One of four sliding carriers in a self-centring chuck; it takes the scroll's push to a bolted-on gripping jaw. Radii are from the chuck's axis at mid-travel, heights from its face.
- Guideway: 22 mm wide, 24 mm deep, narrowed to 16 mm between −4 and −14 mm.
- Scroll: spiral wall 4.4 mm thick, 9 mm pitch, 49 to 75 mm radius, top at −19.1 mm, groove floor at −24 mm. On this jaw's line the grooves are centred at 58 and 67 mm.
- Gripping jaw: seats at +4 mm, with a 7.94 mm groove 3.6 mm deep along it, a 12.68 mm cross tenon 3.1 mm high at 62.2 mm, and two 3/8-16 screws 44.45 mm apart.
- Travel: 21.5 mm each way. Fully in, it closes with three neighbours at 90° round bar of 8 mm or less.
- Load: 9 kN outward, 23 mm above the face.
- It must be told apart from its neighbours.
- 2,000 a year.

Travel decides the number of teeth. With seven at 9 mm pitch, at least two are still on the spiral at each end of the stroke. With two, each carries 4.5 kN, about 170 MPa in bending at its 4.4 mm root.

The teeth are crescents because the spiral's curve changes with radius. The outer flank, round at 44 mm, fits inside the tightest turn; the inner flank, hollow at 80 mm, fits over the widest.

I mill the jaw from 16MnCr5 bar, case harden it and grind the guides, joint and teeth. It is 21.7 mm wide, with side grooves that leave a 15.97 mm web, 0.03 mm under the guide's gap. Shallow run-outs beside web and tongue clear the grinding wheel.

The nose is bevelled at 45° on both sides to a 4.5 mm flat, so four jaws can close together. Screw holes are tapped 17 mm deep. A single dot on the outermost tooth marks this jaw.

CAD program (build123d, mm):

```python
"""Master jaw 1. The origin is in the middle of the cross slot, 62.2 mm from the chuck's axis at mid-travel, and level with the chuck's face; x points outward, z forward."""

from math import pi, radians, tan
from build123d import *

BODY_D = 200
PLAY = 0.03
JAW_ANGLES = (180, 270, 360, 450)  # in the order in which the spiral's outer end picks the jaws up
RIB_GAP, RIB_FRONT, RIB_BACK = 16, 4, 14
DOT_D = 1.6
DOT_PITCH = 3
TAP_DRILL = {6: 5, 8: 6.8, 9.525: 8, 16: 14.5}
SCROLL_PITCH = 9
SPIRAL_FROM = 49
JAW_AT, JAW_SEAT, NOSE, NOSE_FLAT = 62.2, 4, -38.5, 4.5
NOSE_STOCK, BACK_TAPER = 0.2, 0.04  # unloaded, a nose falls back from its tip by as much as the jaw tilts when it grips
MASTER_W, MASTER_END = 21.7, 33.5
RUNOUT_W, RUNOUT_DEPTH = 2.7, 0.4  # for the grinding wheel beside tongue and guide web
TOOTH_ROOT, TOOTH_TIP, TOOTH_T, JAW_TEETH = 18.7, 23.6, 4.4, 7
TOOTH_HOLLOW_R, TOOTH_ROUND_R, TOOTH_LEAN = 80, 44, SCROLL_PITCH / (2 * pi)
TOP_W = 25.4
TOP_STEP = 37.5
SERRATION_PITCH, SERRATION_DEPTH, SERRATION_ANGLE = 5, 2, 60
MASTER_SERRATIONS = [(NOSE, -3 - i * SERRATION_PITCH) for i in range(3)]
NOSE_LINE = [(JAW_AT + NOSE + BACK_TAPER, -TOOTH_ROOT), (JAW_AT + NOSE, JAW_SEAT + TOP_STEP)]  # radius and height above the face
TONGUE_W = 7.94
TONGUE_H = 3.1
CROSS_W = 12.7
CROSS_DEPTH = 4.2
JOINT_PLAY = 0.02
JAW_SCREW_SPAN = 44.45
JAW_SCREW_D = 9.525
JAW_SCREW_XS = (-JAW_SCREW_SPAN / 2, JAW_SCREW_SPAN / 2)
JAW_CLEAR, JAW_TAP, JAW_DRILL = 10.5, 17, 19.5  # these master jaws are too low for the 19.3 of thread in ASME B5.8
UP = (Align.CENTER, Align.CENTER, Align.MIN)


def turned(profile):
    with BuildPart() as part:
        with BuildSketch(Plane.XZ):
            with BuildLine():
                Polyline(profile, close=True)
            make_face()
        revolve(axis=Axis.Z)
    return part.part


def blind_hole(drill_d, drill_depth, *mouths, point=140):
    """A hole down from z = 0 that ends in the drill's point; each mouth is a wider (diameter, depth), the widest first."""
    profile, z = [(0, 0)], 0
    for d, depth in (*mouths, (drill_d, drill_depth)):
        profile += [(d / 2, z), (d / 2, z := -depth)]
    return turned(profile + [(0, z - drill_d / 2 / tan(radians(point / 2)))])


def jaw_teeth(number):
    """The middles of a master jaw's teeth; each jaw's stand a quarter pitch beyond those of the one before."""
    first = SPIRAL_FROM + SCROLL_PITCH * (JAW_ANGLES[number - 1] / 360 - 2.5) - JAW_AT
    return [first + i * SCROLL_PITCH for i in range(JAW_TEETH)]


def jaw_dots(number):
    """Across the tip of the outermost tooth."""
    return [(jaw_teeth(number)[-1], (i - (number - 1) / 2) * DOT_PITCH) for i in range(number)]


def jaw_outline(width, end, pointed, stock=0):
    """A jaw seen from the front before its nose is ground: the nose is bevelled at 45 degrees, and so is a pointed tail, on which stock is left."""
    bevel = (width - NOSE_FLAT) / 2
    tail = [(end - bevel, width / 2), (end + stock, NOSE_FLAT / 2 - stock)] if pointed else [(end, width / 2)]
    side = [(NOSE - NOSE_STOCK, NOSE_FLAT / 2 - NOSE_STOCK), (NOSE + bevel, width / 2), *tail]
    return [(x, -y) for x, y in side] + side[::-1]


def nose_bore(seat):
    """What the wheel takes off the noses of both jaws in one pass; seat is the height of the jaw's origin above the face."""
    (back_r, back), (tip_r, tip) = NOSE_LINE
    return Pos(-JAW_AT, 0, -seat) * Rot(Z=180) * turned([(0, back - 1), (back_r, back - 1), *NOSE_LINE, (0, tip)])


def serrations(places, way):
    """V grooves across gripping faces; way is 1 where they go in toward +x."""
    half = (SERRATION_DEPTH + 1) * tan(radians(SERRATION_ANGLE / 2))
    with BuildPart() as grooves:
        with BuildSketch(Plane.XZ):
            for x, z in places:
                Polygon((x - way, z + way * half), (x - way, z - way * half), (x + way * SERRATION_DEPTH, z), align=None)
        extrude(amount=TOP_W, both=True)
    return grooves.part


TONGUE_Y = (TONGUE_W - JOINT_PLAY) / 2
WEB_Y, GUIDE_LOW, GUIDE_HIGH = (RIB_GAP - PLAY) / 2, -RIB_BACK - PLAY / 2, PLAY / 2 - RIB_FRONT
number = 1

outline = jaw_outline(MASTER_W, MASTER_END, pointed=False)
with BuildPart() as jaw:
    with BuildSketch(Plane.XY.offset(-TOOTH_ROOT)):
        Polygon(*outline, align=None)
    extrude(amount=TOOTH_ROOT + JAW_SEAT + TONGUE_H)
    # Crescent teeth: the round flank suits the spiral's innermost turn, the hollow flank its outermost
    for x in jaw_teeth(number):
        with BuildSketch(Plane.XY.offset(-TOOTH_TIP)):
            Polygon(*outline, align=None)
            with Locations((x + TOOTH_T / 2 - TOOTH_ROUND_R, TOOTH_LEAN)):
                Circle(TOOTH_ROUND_R, mode=Mode.INTERSECT)
            with Locations((x - TOOTH_T / 2 - TOOTH_HOLLOW_R, TOOTH_LEAN)):
                Circle(TOOTH_HOLLOW_R, mode=Mode.SUBTRACT)
    extrude(amount=TOOTH_TIP - TOOTH_ROOT)
    # Seats beside the tongue, and grooves for the guide ribs
    with BuildSketch(Plane.YZ):
        with Locations((TONGUE_Y, JAW_SEAT)):
            Rectangle(MASTER_W, 2 * TONGUE_H, align=Align.MIN)
            Rectangle(RUNOUT_W, RUNOUT_DEPTH, align=(Align.MIN, Align.MAX))
        with Locations((WEB_Y, GUIDE_LOW)):
            Rectangle(MASTER_W, GUIDE_HIGH - GUIDE_LOW, align=Align.MIN)
        with Locations((WEB_Y, GUIDE_LOW), (WEB_Y, GUIDE_HIGH - RUNOUT_W)):
            Rectangle(RUNOUT_DEPTH, RUNOUT_W, align=(Align.MAX, Align.MIN))
        mirror(about=Plane.YZ)
    extrude(amount=BODY_D, both=True, mode=Mode.SUBTRACT)
    with Locations((0, 0, JAW_SEAT - CROSS_DEPTH)):
        Box(CROSS_W, TOP_W, TOP_W, align=UP, mode=Mode.SUBTRACT)
    with Locations(*[(x, 0, JAW_SEAT) for x in JAW_SCREW_XS]):
        add(blind_hole(TAP_DRILL[JAW_SCREW_D], JAW_DRILL, (JAW_SCREW_D, JAW_TAP)), mode=Mode.SUBTRACT)
        Cylinder(JAW_CLEAR / 2, 2 * TONGUE_H, align=UP, mode=Mode.SUBTRACT)
    with Locations(*[(*p, -TOOTH_TIP) for p in jaw_dots(number)]):
        Cone(DOT_D / 2, 0, DOT_D / 2, align=UP, mode=Mode.SUBTRACT)
    add(nose_bore(0), mode=Mode.SUBTRACT)
    add(serrations(MASTER_SERRATIONS, 1), mode=Mode.SUBTRACT)

result = jaw.part
```
